A toy robot's forearm joins the upper arm to a claw. A child bends the elbow through about 180° and turns the wrist without end. Both must stay where they are left and snap together by hand.

Datum: the elbow's axis; x toward the wrist, z along the axis, in mm.
- Upper arm's eye: 9.4 across outside, starting at z = -0.6. Bore 7.3 up to z = 2.9, then a 3.3 hole to 3.95, then a wider recess.
- Claw: mouth plane at x = 21.2. Its split shank has a friction band of 3.7 and barbs 4.6 across, which catch 9.3 behind that plane. Its disc is 20.4 across and its rim reaches 0.6 behind it; its hub, 6 across, reaches 1.25 behind it.

The weight to hold is under 2 mN m at the elbow. Expect knocks on the claw. Both arms use the same piece, 200,000 a year.

Friction and retention are kept apart at the elbow. An oval spigot, 7.4 x 7.1, rubs in the 7.3 bore and takes the bending. Two prongs in its middle only keep it in. They are 5.6 long and about 1 thick, and bend 0.4 to pass the 3.3 hole: 1.5 x 0.4 x 0.95/5.6² = 1.8 %, within what ABS stands.

The arm is a hollow cone with a wall of 1.4, which widens to a cuff 23.2 across at the wrist. In its middle a 3.6 bore squeezes the claw's 3.7 band, which gives the wrist its friction. The barbs catch on a flat at x = 12, 0.1 clear of them.

A round hole in each side of the cone lets the mould form that flat without a slide across the arm. One slide along x draws the hollow and the bore. The sleeve round the bore ends 1.3 inside the mouth, 0.05 from the claw's hub, so a straight knock goes into the sleeve. A sideways knock tips the disc's rim onto a ledge 0.8 inside the mouth, so it goes into the cuff and not into the shank.

CAD program (build123d, mm):

```python
"""Forearm. The elbow's oval spigot rubs in the upper arm and takes the bending. Its prongs only keep it in: 5.6 long, they bend 0.4, a strain of 1.8 %."""

from math import cos, radians, sin, tan
from build123d import *

X = Vector(1, 0, 0)
Z = Vector(0, 0, 1)
CUT, KEEP = Mode.SUBTRACT, Mode.INTERSECT
DRAFT = 0.6
SHUT_OFF = 3  # the lean of an opening's edge where the mould's halves shut on each other
PLAY = 0.2  # of a running fit
PRESS = 0.1
FOREARM = 21.2
ELBOW_R = 4.7
ELBOW_Z = -0.6
CUFF_R = 11.6
WRIST_PIN = 3.6
WRIST_CATCH = 12
BARB = 0.4
ELBOW_PIN, ELBOW_SOCKET, ELBOW_HOLLOW, ELBOW_ROOT, ELBOW_CATCH = 3.3, 7.3, 5.3, -1.6, 4
ELBOW_FLOOR, PRONG_HALF = ELBOW_ROOT - 0.9, 1.3
MODULE = 0.5
PINION = 10
WHEEL = 30
CENTRES = MODULE * (PINION + WHEEL) / 2


def step(place, angle, distance=CENTRES):
    return place[0] + distance * cos(radians(angle)), place[1] + distance * sin(radians(angle))


def peg(start, way, d, length, draft=DRAFT, mode=Mode.ADD):
    """A round boss or pin, d across at its start, that narrows by the draft."""
    plane, end = Plane(start, z_dir=way), d - 2 * length * tan(radians(draft))
    add(Solid.make_cone(d / 2, end / 2, length, plane) if draft else Solid.make_cylinder(d / 2, length, plane), mode=mode)


def bore(start, way, d, length, draft=0):
    peg(start, way, d, length, draft, CUT)


def lead_in(start, way, d, size=0.3):
    bore(start, way, d + 2 * size, size, 45)


def box(us, vs):
    return [(us[0], vs[0]), (us[1], vs[0]), (us[1], vs[1]), (us[0], vs[1])]


def outline(corners, r=0):
    """A flat face through the corners, which are rounded by r."""
    area = sum(a[0] * b[1] - a[1] * b[0] for a, b in zip(corners, corners[1:] + corners[:1]))
    face = Face(Wire.make_polygon(corners if area > 0 else corners[::-1]))
    return face.fillet_2d(r, face.vertices()) if r else face


def pad(plane, corners, depth, draft=0, r=0, mode=Mode.ADD):
    """An outline on the plane, extruded to either side of it with draft."""
    face = plane * (outline(corners, r) if isinstance(corners, list) else corners)
    extrude(face if face.normal_at().dot(plane.z_dir) * depth > 0 else -face, abs(depth), taper=draft, mode=mode)


def slab(corners, half, r=0, mode=Mode.ADD):
    """An outline in x and z, extruded half to each side."""
    pad(Plane.XZ.offset(-half), corners, 2 * half, 0, r, mode)


def turned(profile, axis=Axis.Z, mode=Mode.ADD):
    """A profile of (radius, height) revolved about z, or of (x, radius) about x."""
    revolve(Plane.XZ * outline(profile), axis, mode=mode)


def at_x(x, turn=0):
    return Plane(Rot(0, 0, turn) * Plane.YZ.offset(x).location)


def at_z(z, turn=0):
    return Plane((0, 0, z), x_dir=(*step((0, 0), turn, 1), 0), z_dir=Z)


def forearm_cone(wall):
    with BuildPart() as cone:
        with BuildSketch():
            with BuildLine():
                side = Spline(*[(x + wall * k, r - wall) for x, r, k in ((2.5, 3.4, 2), (7, 7.2, 0.8), (12, 9.7, 0.3), (FOREARM - 2, 11.25, 0))])
                Polyline(side @ 1, (FOREARM - 2, 0), ((side @ 0).X, 0), side @ 0)
            make_face()
        revolve(axis=Axis.X)
    return cone.part


def barb_ways(top, gap=0.0):
    """The blades that form the elbow's barbs through two windows, up to that height; their flanks lean as the prongs' do."""
    with BuildPart() as ways:
        with BuildSketch(at_z(ELBOW_FLOOR)):
            Circle(ELBOW_HOLLOW / 2 - 0.03 + 3 * gap)
            Circle(ELBOW_PIN / 2 - 0.09 - gap, mode=CUT)
        extrude(amount=top - ELBOW_FLOOR)
        pad(at_z(ELBOW_FLOOR, -45), box((-4, 4), (-PRONG_HALF - 0.02, PRONG_HALF + 0.02)), 8, SHUT_OFF, mode=KEEP)
    return ways.part


catch, r, floor = WRIST_CATCH - 1, ELBOW_PIN / 2 - 0.03, ELBOW_FLOOR
with BuildPart() as room:
    add(forearm_cone(1.4))
    pad(at_x(catch + 3.8), box((-3.5, 3.5), (-12, 12)), -12, -DRAFT, mode=CUT)
    peg((FOREARM - 2, 0, 0), X, 19.7, 1.2, 0)
    peg((FOREARM - 0.8, 0, 0), X, 20.7, 2, 0)  # the claw's rim meets this ledge under a sideways knock
    bore((FOREARM - 1.3, 0, 0), -X, 6, 7, -DRAFT)
with BuildPart() as pin:  # the elbow's split pin and its barbs
    turned([(0, floor), (r - 0.06, floor), (r, ELBOW_CATCH), (r + BARB, ELBOW_CATCH), (r + BARB, ELBOW_CATCH + 0.25), (r - 0.15, ELBOW_CATCH + 1.1), (0, ELBOW_CATCH + 1.1)])
    pad(at_z(floor, -45), box((-3, 3), (-PRONG_HALF, PRONG_HALF)), 8, SHUT_OFF, mode=KEEP)
    pad(at_z(floor, -45), box((-0.6, 0.6), (-3, 3)), 8, -DRAFT, mode=CUT)
with BuildPart() as arm:
    add(forearm_cone(0))
    turned([(FOREARM - 2, 0), (FOREARM - 2, CUFF_R - 0.3), (FOREARM - 1.7, CUFF_R), (FOREARM - 0.3, CUFF_R), (FOREARM, CUFF_R - 0.3), (FOREARM, 0)], Axis.X)
    add(room.part, mode=CUT)
    bore((0, 0, ELBOW_Z - 0.1), Z, 2 * ELBOW_R + 2 * PLAY, 9, -1)
    peg((0, 0, ELBOW_Z - 0.1), -Z, 2 * ELBOW_R, 3.6, 1)
    with BuildSketch(at_z(ELBOW_Z - 0.1)):
        Ellipse(ELBOW_SOCKET / 2 + PRESS / 2, ELBOW_SOCKET / 2 - PRESS)
    extrude(amount=ELBOW_CATCH - 1.4 - ELBOW_Z)
    chamfer(arm.edges().filter_by(GeomType.ELLIPSE).filter_by(lambda edge: edge.is_closed).sort_by(Axis.Z)[-1], 0.3)
    bore((0, 0, ELBOW_ROOT), Z, ELBOW_HOLLOW - 0.06, 6, -DRAFT)
    with BuildPart() as recess:
        peg((0, 0, -5), Z, 2 * ELBOW_R - 2, floor + 5, 1)
        pad(at_z(-5, -45), box((-0.5, 0.5), (-6, 6)), 5, -1, mode=CUT)
    add(recess.part, mode=CUT)
    add(barb_ways(ELBOW_ROOT), mode=CUT)
    add(pin.part)
    with BuildPart() as hole:  # the claw's barbs catch on its flat
        for side in (-1, 1):
            peg((catch, 0, 0), Z * side, 4.9, 12, -1)
        slab([(WRIST_CATCH, 0), (WRIST_CATCH + 0.05, 2.9), (16, 2.9), (16, -2.9), (WRIST_CATCH + 0.05, -2.9)], 4, mode=CUT)
    add(hole.part, mode=CUT)
    bore((FOREARM, 0, 0), -X, WRIST_PIN, FOREARM - catch)
    bore((catch, 0, 0), -X, 2.6, 5.3)
    lead_in((FOREARM - 1.3, 0, 0), -X, WRIST_PIN, 0.5)

result = arm.part
```
